- 400 a year: two in each robot, one in either cheek of its wrist.
- It passes the drive between two gears of 40 teeth, module 2, 20 deg, 12 mm wide, standing on opposite sides of it at 79 mm centre distance.
- Datum: the inner face of those gears, z outward.
- It turns on a fixed pin through a sealed 15 x 32 x 9 ball bearing that spans z 3 to 12. Below the bearing the pin is 20 mm thick. Above it a 19 mm washer, 4 mm thick, holds the inner ring.
- The gear must stay on the bearing by itself, and bearing and gear go on as one unit.
- A cover's inner face lies at z 19.3.
- Peak tooth force 235 N from each neighbour, both the same way; grease.

The centre distance leaves one tooth count: 79 x 2 / 2 - 40 = 39. Since 39 and 40 share no factor, every tooth meets every other and wear spreads.

The two tooth forces add up to 470 N on the bearing. It sits almost in the plane of the teeth, so the gear hardly tilts. It rests against a shoulder with a 28 mm bore, which clears the 20 mm pin.

The bearing ends flush with the teeth, so there is no room in the 12 mm face for a circlip. A hub 42 mm across and 4 high carries the groove, 33.7 mm in diameter, and ends at z 16, 3.3 mm short of the cover. The washer fits inside the circlip.

16MnCr5 is turned, hobbed and hardened; the bearing's seat is ground afterwards, so that it runs true with the teeth. A grinding wheel cannot cut a sharp corner at the shoulder: it leaves a radius, and the bearing's own edge clears only 0.3 mm. So the wheel runs out into a turned relief at the shoulder, 2 mm wide and 0.3 mm deep, and the other 7 mm of the seat hold the bearing.

CAD program (CadQuery, mm):

```python
"""Idler gear. Here z runs from the middle of the wrist: the brief's z 0, the inner face of the teeth, lies at z 91."""

import math
import cadquery as cq

LEAD = 0.5  # lead-in chamfer
PRESS = 0.015
SMALL_BEARING = (15, 32, 9)
SMALL_SEAT = SMALL_BEARING[1] - PRESS
SMALL_WIDTH = SMALL_BEARING[2]
SEAT_RELIEF = (2, 0.3)  # turned at the shoulder of the bearing's seat, where the grinding wheel runs out: width, depth
BACKLASH = 0.15
MODULE_S = 2
IDLER = 39
SIDE_LOW = 91
SIDE_TOP = 103
BORE_CLIP, BORE_CLIP_GROOVE, IDLER_HUB = (33.7, 1.2, 5.4, 3.2), 1.3, (42, 4)  # DIN 472 circlip that keeps the gear on its bearing: groove, thickness, lug, back; width of its groove; diameter and height of the hub it lies in


def flank(module, teeth, backlash, past=0.0):
    """One side of a tooth gap on +x as (radius, angle), root to tip: a 20 degree involute over a root fillet."""
    pitch, alpha = module * teeth / 2, math.radians(20)
    base, root, tip = pitch * math.cos(alpha), pitch - 1.25 * module, pitch + module + past
    involute = lambda r: math.tan(a := math.acos(min(base / r, 1))) - a
    half = lambda r: (math.pi * module + backlash) / (4 * pitch) - involute(pitch) + involute(r)
    low = root + 0.4 * module
    fillet_points = [(root, half(low) - 0.33 * module / root), (root + 0.11 * module, half(low) - 0.13 * module / root)]
    return fillet_points + [(r, half(r)) for r in (low + (tip - low) * k / 4 for k in range(5))]


def gap(module, teeth, backlash, low, top):
    """A tooth gap on +x, running out past the tips."""
    side = flank(module, teeth, backlash, 0.15 * module)
    left, right = ([(r * math.cos(a), way * r * math.sin(a)) for r, a in side] for way in (1, -1))
    return (
        cq.Workplane("XY", origin=(0, 0, low))
        .moveTo(*left[0])
        .spline(left[1:], includeCurrent=True)
        .lineTo(*right[-1])
        .spline(right[-2::-1], includeCurrent=True)
        .close()
        .extrude(top - low)
    )


def tip(module, teeth):
    return module * (teeth + 2)


tip_r, hub_r, hub_top = tip(MODULE_S, IDLER) / 2, IDLER_HUB[0] / 2, SIDE_TOP + IDLER_HUB[1]
bore_r, seat_r, clip_r = 28 / 2, SMALL_SEAT / 2, BORE_CLIP[0] / 2
relief_r = seat_r + SEAT_RELIEF[1]
shoulder = SIDE_TOP - SMALL_WIDTH

outside = [
    (tip_r - LEAD, SIDE_LOW),
    (tip_r, SIDE_LOW + LEAD),
    (tip_r, SIDE_TOP - LEAD),
    (tip_r - LEAD, SIDE_TOP),
    (hub_r, SIDE_TOP),
    (hub_r, hub_top - LEAD),
    (hub_r - LEAD, hub_top),
]
bore = [
    (bore_r + LEAD, SIDE_LOW),
    (bore_r, SIDE_LOW + LEAD),
    (bore_r, shoulder - LEAD),
    (bore_r + LEAD, shoulder),
    (relief_r, shoulder),
    (relief_r, shoulder + SEAT_RELIEF[0]),
    (seat_r, shoulder + SEAT_RELIEF[0]),
    (seat_r, SIDE_TOP),
    (clip_r, SIDE_TOP),
    (clip_r, SIDE_TOP + BORE_CLIP_GROOVE),
    (seat_r, SIDE_TOP + BORE_CLIP_GROOVE),
    (seat_r, hub_top - LEAD),
    (seat_r + LEAD, hub_top),
]

blank = cq.Workplane("XZ").polyline(outside + bore[::-1]).close().revolve(360, (0, 0, 0), (0, 1, 0))

one = gap(MODULE_S, IDLER, BACKLASH, SIDE_LOW, SIDE_TOP).val()
gaps = cq.Workplane("XY").polarArray(0, 0, 360, IDLER).eachpoint(lambda loc: one.moved(loc))

result = blank.cut(gaps)
```
